Copper wire is wound round each of a stator's twelve teeth, and at the ends of the iron it must not touch steel. Design the part that lies there, one at each end: 10,000 a year.

Datum: the stack's end face, z = 0, and the motor axis. Teeth stand every 30° from 0°. Each is 14 mm wide, with its coil between 51 and 72 mm from the axis. Film 0.35 mm thick lines each tooth's flanks and stands 3.2 mm out of the stack. Six 4 mm holes lie on a 153 mm circle, at 30° and every 60° from there.

The coils build up to 13.2 mm beyond the iron at their outer end and 8.1 mm at the inner. The winding needle passes between teeth in a lane 3.4 mm wide. A 95 mm rotor passes through the middle, and the housing's bore round you is 163 mm.

The winding sees up to 700 V and is later baked at 140 °C.

Wire pulled tight over twelve teeth needs a smooth saddle on each and a stop at both ends. One moulding in PBT-GF30 does all twelve; it melts far above the 140 °C bake, and it insulates.

A ring 160 mm across lies on the iron and clears the housing by 1.5 mm. From it a saddle 13.8 mm wide and 3.2 mm high runs over each tooth. It is as high as the film stands out, so the wire turns from one on to the other without meeting steel.

Cheeks rise 8 mm above the saddles. The inner ones are 20 mm wide and leave at least 6 mm between neighbours for the needle; they stay 1.6 mm clear of the rotor. The top 2 mm of the coil's outer end stands above its cheek and relies on the wire's tension and the resin.

Six pegs of 3.5 mm fit loosely in the 4 mm holes. They only set the angle, and the film centres the saddles.

The part in CadQuery (millimetres):

```python
"""End insulator."""

import math
import cadquery as cq

SLOTS = 12
TOOTH_W = 14
TOOTH_TIP = 51
TOOTH_ROOT = 72
PEG_PCD, PEG_D, PEG_PLAY = 153, 4, 0.5  # stacking holes; the end insulators' pegs stand loose in them, and the liners centre their teeth
LINER_OVER = 3.2
INSULATOR_D, SADDLE_H = 160, LINER_OVER

ring = (
    cq.Workplane("XY")
    .circle(INSULATOR_D / 2)
    .polygon(SLOTS, 2 * (TOOTH_ROOT + 0.1) / math.cos(math.pi / SLOTS))
    .extrude(SADDLE_H)
    .rotate((0, 0, 0), (0, 0, 1), 180 / SLOTS)
)
teeth = (
    cq.Workplane("XY")
    .polarArray((TOOTH_TIP + TOOTH_ROOT) / 2, 0, 360, SLOTS)
    .rect(TOOTH_ROOT - TOOTH_TIP + 2, TOOTH_W - 0.2)
    .extrude(SADDLE_H)
)
tips = (
    cq.Workplane("XY")
    .polarArray(TOOTH_TIP - 1, 0, 360, SLOTS)
    .rect(1.8, 20)
    .extrude(SADDLE_H)
)

inner_cheeks = (
    cq.Workplane("XY", origin=(0, 0, SADDLE_H))
    .polarArray(TOOTH_TIP - 1, 0, 360, SLOTS)
    .rect(1.8, 20)
    .extrude(8, taper=1)
)
outer_cheeks = (
    cq.Workplane("XY", origin=(0, 0, SADDLE_H))
    .polarArray(TOOTH_ROOT + 1.1, 0, 360, SLOTS)
    .rect(2, 26)
    .extrude(8, taper=1)
)

pegs = (
    cq.Workplane("XY")
    .workplane(invert=True)
    .polarArray(PEG_PCD / 2, 30, 360, 6)
    .circle((PEG_D - PEG_PLAY) / 2)
    .extrude(3, taper=2)
)

insulator = (
    ring.union(teeth)
    .union(tips)
    .union(inner_cheeks)
    .union(outer_cheeks)
    .union(pegs)
)

result = insulator
```
